Two of these stand opposite each other in the round case of a robot's lift, and each carries a guide rail. Datum: the case's axis; x points to this part and z = 0 is the mounting flange.

- Stands between flat faces at z = -15 and z = -525. At each end: M6 screws at x = 129, y = 0 and ±28, and 4 mm dowels at x = 129, y = ±14.
- Size 15 rail, 15 mm wide and 260 long, centred on y = 0, with its foot at x = 121. Five M4 screws at z = -262, ±60 and ±120 from there.
- The rail must lie straight without being aligned by hand.
- Two carriages, 81.5 mm apart, push the rail sideways in opposite directions with up to 1.1 kN each.
- Moving parts reach out to x = 117; the case's skin begins at radius 140.5.
- In air, 300 a year.

The load acts sideways, along y, so the section should be wide in that direction. I make it 90 mm wide, with a flat inner face at x = 119 and a back that follows the skin at radius 139.3. It is 18.3 mm thick under the rail and about 13 at the edges. The carriages' couple is 1.1 kN x 81.5 mm = 90 N m, which stresses it by less than 5 MPa; stiffness is ample.

This section is the same over all 510 mm. With 300 a year, over 150 m of bar, it is worth an extrusion die in 6061, and only length, seat and holes are left to machine.

The back stays as extruded, so it keeps 1.2 mm from the skin: an extruded bar may bow by 1.5 mm per metre, here 0.8 mm, and stray a few tenths in its section. A back at radius 140.3 would leave a gap of only 0.2 mm, and could press on the skin.

The rail lies in a seat 2 mm deep and 16 wide. One edge of the seat sets the rail straight, and the spare millimetre lies on the other side. Seat and rail threads are cut in one set-up. The ends are drilled in a jig, with M6 threads 14 mm deep.

The part in build123d (millimetres):

```python
"""Upright. The rail lies in a shallow seat, whose edge sets it straight."""

from build123d import *

UP = (0, 0, 1)
DOWN = (0, 0, -1)
LEFT = (-1, 0, 0)
ABOVE, BELOW = (Align.CENTER, Align.CENTER, Align.MIN), (Align.CENTER, Align.CENTER, Align.MAX)
PITCH = {3: 0.5, 4: 0.7, 5: 0.8, 6: 1, 8: 1.25, 10: 1.5}
DOWEL_D = 4
DOWEL_L = 16
DOWEL_SEAT = 10
DRUM_L = 540
BACK_R = 139.3  # 1.2 mm inside the skin, as an extruded bar may bow
CASE_T = 15
Z_FLOOR = CASE_T - DRUM_L
UPRIGHT_X, UPRIGHT_W, UPRIGHT_L, UPRIGHT_ROW = 121, 90, DRUM_L - 2 * CASE_T, 129
UPRIGHT_SCREWS, UPRIGHT_DOWELS, END_TAP = [(UPRIGHT_ROW, y) for y in (-28, 0, 28)], [(UPRIGHT_ROW, y) for y in (-14, 14)], 14
RAIL_SEAT = 2
RAIL_SEAT_EDGES = (-7.5, 8.5)
GUIDE_HOLES = (-120, -60, 0, 60, 120)
Z_GUIDE = -262


def facing(point, way):
    """A place on a face that looks that way."""
    return Plane(point, z_dir=way).location


def spots(points, z, way=UP, frame=Location()):
    return [frame * facing((x, y, z), way) for x, y in points]


def drill(places, d, depth):
    with Locations(*places):
        Cylinder(d / 2, depth, align=BELOW, mode=Mode.SUBTRACT)


def core(d):
    return round(d - PITCH[d] + 0.01, 1)


def tap(places, d, depth):
    """Blind tapped holes, with the core hole three pitches deeper."""
    drill(places, d, depth)
    drill(places, core(d), depth + 3 * PITCH[d])


def rim_segment(inside, width, turn):
    """The section of a bar whose back follows the skin."""
    with BuildSketch(Plane.XY.offset(-CASE_T)) as sketch:
        Circle(BACK_R)
        with Locations(Rot(0, 0, turn) * Pos(inside, 0)):
            Rectangle(BACK_R, width, align=(Align.MIN, Align.CENTER), mode=Mode.INTERSECT)
    return sketch.sketch


def bar_ends(points):
    return spots(points, -CASE_T) + spots(points, Z_FLOOR, DOWN)


with BuildPart() as upright:
    extrude(rim_segment(UPRIGHT_X - RAIL_SEAT, UPRIGHT_W, 0), -UPRIGHT_L)
    with Locations((UPRIGHT_X, RAIL_SEAT_EDGES[1], 0)):
        Box(RAIL_SEAT, RAIL_SEAT_EDGES[1] - RAIL_SEAT_EDGES[0], DRUM_L, align=Align.MAX, mode=Mode.SUBTRACT)
    tap(bar_ends(UPRIGHT_SCREWS), 6, END_TAP)
    with Locations(*[end * Pos(0, 0, -DOWEL_SEAT - 1.5) for end in bar_ends(UPRIGHT_DOWELS)]):
        Cylinder(DOWEL_D / 2, DOWEL_L, align=ABOVE, mode=Mode.SUBTRACT)
        Cone(0, DOWEL_D / 2, 0.3 * DOWEL_D, align=BELOW, mode=Mode.SUBTRACT)
    tap([facing((UPRIGHT_X, 0, Z_GUIDE + z), LEFT) for z in GUIDE_HOLES], 4, 9)

result = upright.part
```
